A guard is needed over a motor's belt reduction, where the belt runs at 2.7 m/s beside people's hands. Twenty a year, in oil mist.

Take the large pulley's axis as datum, with x toward the other end of the machine. The belt stands 52.1 mm out round that pulley. The small pulley sits at x = -99.3 with flanges of 19.4 mm radius, and its motor can shift 2 mm either way. Both pulleys sit on a plate 12 mm thick that reaches from x = -145.3 to 54.3 and 53.3 mm above and below the axis. Against its back stands the drive's block, from x = -44 to 60 and 55 mm above and below the axis. The guard should cover the plate's edges too.

Two posts with M4 threads stand at x = -52, 45 mm above and below the axis. They end 50 mm beyond the plate's face. Maintenance must get the guard off with one hex key.

A five-sided tray does this, laser cut from 1.5 mm 5052-H32 and folded on four sides. The alloy takes the 1.5 mm inside bend radius. The corners stay open, so there is no welding.

Outside it measures 207 x 114 mm, 2.2 mm clear of the plate all round. That leaves 55.5 mm from the axis to the inside wall, 3.4 mm outside the belt. Nothing that moves comes closer, but the plate does, and it sets the size. A wall that leans in by 1° stands 1.1 mm further in at the rim, and the screws' play of 0.25 mm in their holes lets the guard shift and turn, by up to 0.65 mm at the end far from the posts, 1.75 mm in all. A tray of 203 x 110 mm would have only 0.2 mm there and catch on the plate, and one of 205 x 112 mm, with 1.2 mm, would still be 0.55 mm short. The guard ends at x = 58, 2 mm short of the block's end. The folds need checking at the plate and at the belt.

The posts set the depth: 12 mm of plate, 50 mm of post and 1.5 mm of sheet make 63.5 mm from the plate's back to the guard's outer face. At that full depth the rim would meet the block with no gap, and a wall folded slightly long would land on the block before the floor reached the posts. So the walls are 1 mm shorter, for a depth of 62.5 mm, which still hides 11 mm of the plate's edges. Two 4.5 mm holes over the posts are the only fixings, so two screws release the guard.

CAD program (build123d, mm):

```python
"""Reduction cover. The origin lies on the large pulley's axis, at the guard's outer face; y points up and z toward the plate."""

from build123d import *

UP, DOWN, FORE, AFT, FAR, NEAR = (0, 0, 1), (0, 0, -1), (1, 0, 0), (-1, 0, 0), (0, 1, 0), (0, -1, 0)
HANGING = (Align.CENTER, Align.CENTER, Align.MAX)
CUT = Mode.SUBTRACT
CLEARANCE = {3: 3.4, 4: 4.5, 5: 5.5, 6: 6.6, 8: 9}
COUNTERBORE = {3: 6.2, 4: 7.8, 5: 9.5, 6: 11}
SINK = {3: 3.5, 4: 4.5, 5: 5.5, 6: 6.5}
SHEET, BEND_R = 1.5, 1.5  # thickness and inside bend radius
BLOCK_H = 110
HOUSING_X = (-147, 56)
HOUSING_D = 63.5
WALL_ROOM, RIM_GAP = 2, 1  # for the folds: the walls stand this far outside the housing's outline, and end this far short of the drive's block
HOUSING_POSTS = [(-52, z) for z in (-45, 45)]


def at_z(z, points):
    return [(x, y, z) for x, y in points]


def both(half):
    return (-half, half)


def facing(points, way):
    return [Plane(origin=p, z_dir=way).location for p in points]


def frame(origin, x_dir, z_dir):
    return Plane(origin=origin, x_dir=x_dir, z_dir=z_dir).location


def rect(x, y, radius=0, mode=Mode.ADD):
    """A rectangle in the open sketch, from and to in x and y."""
    with Locations((sum(x) / 2, sum(y) / 2)):
        if radius:
            RectangleRounded(x[1] - x[0], y[1] - y[0], radius, mode=mode)
        else:
            Rectangle(x[1] - x[0], y[1] - y[0], mode=mode)


def slab(x, y, z, mode=Mode.ADD):
    """A block in the open part, from and to in x, y and z."""
    with Locations((sum(x) / 2, sum(y) / 2, sum(z) / 2)):
        Box(abs(x[1] - x[0]), abs(y[1] - y[0]), abs(z[1] - z[0]), mode=mode)


def drill(points, way, d, depth):
    """Holes into the face that looks toward way."""
    with Locations(*facing(points, way)):
        Cylinder(d / 2, depth, align=HANGING, mode=CUT)


def clear(points, way, m, depth, sunk=False):
    drill(points, way, CLEARANCE[m], depth)
    if sunk:
        drill(points, way, COUNTERBORE[m], SINK[m])


def flange(span, height, t=SHEET, r=BEND_R):
    """A right-angled bend and its leg. The sheet comes from -x, lies on z = 0 and folds up."""
    with BuildPart() as part:
        with BuildSketch(Plane.XZ):
            with Locations((0, r + t)):
                Circle(r + t)
                Circle(r, mode=CUT)
            rect((0, r + t), (0, r + t), mode=Mode.INTERSECT)
        extrude(amount=span / 2, both=True)
        slab((r, r + t), both(span / 2), (r + t, height))
    return part.part


def tray(x, y, height, sides=(FORE, AFT, FAR, NEAR)):
    """A folded box, open toward +z; x and y are its outside."""
    bend = BEND_R + SHEET
    x0, x1, y0, y1 = x[0] + bend * (AFT in sides), x[1] - bend * (FORE in sides), y[0] + bend * (NEAR in sides), y[1] - bend * (FAR in sides)
    edges = {FORE: (x1, (y0 + y1) / 2, y1 - y0), AFT: (x0, (y0 + y1) / 2, y1 - y0), FAR: ((x0 + x1) / 2, y1, x1 - x0), NEAR: ((x0 + x1) / 2, y0, x1 - x0)}
    with BuildPart() as part:
        slab((x0, x1), (y0, y1), (0, SHEET))
        for side in sides:
            with Locations(frame((*edges[side][:2], 0), side, UP)):
                add(flange(edges[side][2], height))
    return part.part


with BuildPart() as part:
    add(tray((HOUSING_X[0] - WALL_ROOM, HOUSING_X[1] + WALL_ROOM), both(BLOCK_H / 2 + WALL_ROOM), HOUSING_D - RIM_GAP))
    clear(at_z(0, HOUSING_POSTS), DOWN, 4, SHEET)

result = part.part
```
